- Holds a 160 g action camera on top of a quadcopter and lets it tilt.
- Datum: frame centre on the deck's upper face, nose toward -y, mm.
- Fixings: M3 threads in posts under the 1.5 thick deck, through plain holes, at (±10.2, -57.8), and in press nuts in the deck at (±15.25, -15.25), for flanged screws with 6.9 heads.
- Camera: two fingers, each 3 thick, a little over 3 apart, end radius about 7.3, on an M5 x 20 screw and a nut 8 over flats and 4 high. Hinge axis across the craft at y -46.4, z 13.
- One hand tightens the screw, so the nut must not turn. Torque 0.8 N m.
- Load: 13 N in any direction, 30 above the hinge.
- Outdoor use; 300 a year.

Clamping rules the material. The gaps are 3.2 for 3 mm fingers, so each outer prong, 5 thick at the hinge and thicker below it, bends 0.2. I estimate 16 to 24 MPa from that, to be tested. PA12 powder print bears about 42 in any direction. A filament print standing on its base would take this across its layers.

A sideways 13 N, 40 above the base, gives 520 N mm. Even on one outer prong, 14.6 wide and counted as only 5 thick at its root, that is 8.5 MPa. The outer prongs flare into the base.

The base is a 3 mm fork that reaches all four threads, with circles of 7.4 kept clear above it for the screw heads. Its chamfered rim leaves flats of 6.6, so the 6.9 heads overhang by up to 0.15 a side; round a 3.6 hole that still gives each about 24 mm² to bear on. A hexagonal pocket, 0.2 tight over the flats, grips the nut, and a round mouth leads it in. The other side has a flat seat for the screw's head.

The part in CadQuery (millimetres):

```python
"""Action camera mount."""

import math
import cadquery as cq

M3_PRINTED = 3.6
NOSE_POST = (10.2, -57.8)
NOSE_R = 3.8
NOTCH_SLANT, NOTCH_R = 33, 10
PAYLOAD_PITCH = 30.5  # payload square, M3 press nuts
MOUNT_T, MOUNT_LUG_R, MOUNT_EDGE, MOUNT_LEDGE = 3, 3.8, 0.5, 0.8
MOUNT_FORK_Y, MOUNT_FORK_SLANT = -35, 22
HINGE_Y, HINGE_Z, HINGE_HOLE = -46.4, 13, 5.5
PRONG_R, PRONG_T, PRONG_GAP, PRONG_X = 7.3, 3, 3.2, 9.7
PRONG_FRONT_LEAN, PRONG_REAR_LEAN, PRONG_ROOT_R = 4, 18, 9
PRONG_TOE_R, PRONG_GAP_R = 2.5, 1.2
FLARE_LEAN, FLARE_Z, FLARE_R = 42, 9.5, 9
HINGE_NUT_AF = 8
HINGE_NUT_MOUTH = 10.2
HINGE_NUT_X = PRONG_T / 2 + PRONG_GAP + 1.2  # its pocket's floor
HINGE_NUT_GRIP = 0.2
SPOT_D = 7.4


def polar(r, angle):
    return r * math.cos(math.radians(angle)), r * math.sin(math.radians(angle))


def edge(facing, through=(0, 0), out=0):
    """A straight edge that faces that way, so far out from a point."""
    nx, ny = polar(1, facing)
    return nx, ny, nx * through[0] + ny * through[1] + out


def corner(a, b, radius=0):
    """Where two edges meet, with the corner's radius."""
    cross = a[0] * b[1] - a[1] * b[0]
    return (a[2] * b[1] - a[1] * b[2]) / cross, (a[0] * b[2] - a[2] * b[0]) / cross, radius


def mirrored(corners):
    return [(-x, *rest) for x, *rest in reversed(corners) if abs(x) > 1e-6]


def rounded(corners):
    """An outline through corners (x, y, radius)."""
    points = [(x, y) for x, y, _ in corners]
    outline = cq.Sketch().polygon(points + points[:1])
    for x, y, radius in corners:
        if radius:
            outline = outline.vertices(cq.selectors.NearestToPointSelector((x, y, 0))).fillet(radius).reset()
    return outline


def pair(place):
    return [(-place[0], place[1]), place]


NOSE_POSTS = pair(NOSE_POST)
MOUNT_REAR = (PAYLOAD_PITCH / 2, -PAYLOAD_PITCH / 2)
CENTRE_LINE = edge(0)


def mount_plan(lug_r):
    """A fork from the nose posts back to the front pair of press nuts."""
    splay = math.degrees(math.atan2(MOUNT_REAR[0] - NOSE_POST[0], MOUNT_REAR[1] - NOSE_POST[1]))
    notch, side = edge(-90 - NOTCH_SLANT, NOSE_POST, lug_r), edge(-splay, NOSE_POST, lug_r)
    leg, fork = edge(180 - MOUNT_FORK_SLANT, MOUNT_REAR, lug_r), edge(90, (0, MOUNT_FORK_Y), lug_r)
    half = [corner(CENTRE_LINE, notch, NOTCH_R + NOSE_R - lug_r), corner(notch, side, lug_r), corner(side, leg, lug_r), corner(leg, fork, lug_r)]
    return rounded(half + mirrored(half))


def hinge(x):
    """A workplane across the hinge's axis."""
    return cq.Workplane("YZ", origin=(x, HINGE_Y, HINGE_Z))


axis, sole, shelf, toe = (HINGE_Y, HINGE_Z), edge(90), edge(90, out=MOUNT_T), edge(0, out=NOSE_POST[1])
front, rear = edge(180 - PRONG_FRONT_LEAN, axis, PRONG_R), edge(PRONG_REAR_LEAN, axis, PRONG_R)
flank, flare = edge(0, out=PRONG_X), edge(FLARE_LEAN, (PRONG_X, FLARE_Z))

# the prongs from the side
prongs = rounded([corner(toe, shelf), corner(toe, sole), (0, 0, 0), (0, MOUNT_T, 0), corner(shelf, rear, PRONG_ROOT_R),
                  corner(rear, front, PRONG_R), corner(front, shelf, PRONG_TOE_R)])
mount = cq.Workplane("YZ", origin=(-PAYLOAD_PITCH, 0, 0)).placeSketch(prongs).extrude(2 * PAYLOAD_PITCH)

# the outer ones flare into the base
half = [corner(flare, sole), corner(flare, flank, FLARE_R), (PRONG_X, HINGE_Z + 2 * PRONG_R, 0)]
mount = mount.intersect(cq.Workplane("XZ").placeSketch(rounded(half + mirrored(half))).extrude(-2 * NOSE_POST[1]))
mount = mount.intersect(
    cq.Workplane("XY").placeSketch(mount_plan(MOUNT_LUG_R - MOUNT_LEDGE)).extrude(HINGE_Z + 2 * PRONG_R)
)

base = (
    cq.Workplane("XY")
    .placeSketch(mount_plan(MOUNT_LUG_R))
    .extrude(MOUNT_T)
    .faces(">Z")
    .edges()
    .chamfer(MOUNT_EDGE)
)
mount = mount.union(base)

# the gaps
gaps = (
    cq.Workplane("XZ", origin=(0, HINGE_Y + 3 * PRONG_R, 0))
    .pushPoints(pair(((PRONG_T + PRONG_GAP) / 2, MOUNT_T + 3 * PRONG_R / 2)))
    .rect(PRONG_GAP, 3 * PRONG_R)
    .extrude(6 * PRONG_R)
    .edges("|Y")
    .fillet(PRONG_GAP_R)
)
mount = mount.cut(gaps)

posts = NOSE_POSTS + pair(MOUNT_REAR)
mount = mount.cut(
    cq.Workplane("XY", origin=(0, 0, MOUNT_T)).pushPoints(posts).circle(SPOT_D / 2).extrude(HINGE_Z + PRONG_R)
)
mount = mount.cut(cq.Workplane("XY").pushPoints(posts).circle(M3_PRINTED / 2).extrude(MOUNT_T))

mount = mount.cut(hinge(-PAYLOAD_PITCH).circle(HINGE_HOLE / 2).extrude(2 * PAYLOAD_PITCH))

# holds the nut
nut_r = (HINGE_NUT_AF - HINGE_NUT_GRIP) / 2 / math.cos(math.radians(30))
nut = hinge(HINGE_NUT_X).polyline([polar(nut_r, 30 + 60 * i) for i in range(6)]).close().extrude(PRONG_X)
mount = mount.cut(nut)

# and its round mouth leads it in
lead = (HINGE_NUT_MOUTH - HINGE_HOLE) / 2
cone = cq.Solid.makeCone(
    HINGE_HOLE / 2, HINGE_NUT_MOUTH / 2, lead, cq.Vector(PRONG_X - lead, HINGE_Y, HINGE_Z), cq.Vector(1, 0, 0)
)
mount = mount.cut(cq.Workplane(obj=cone))
mount = mount.cut(hinge(PRONG_X).circle(HINGE_NUT_MOUTH / 2).extrude(PRONG_X))

# seat of the screw's head
mount = mount.cut(hinge(-PRONG_X).circle(PRONG_R - 1).extrude(-PRONG_X))

result = mount
```
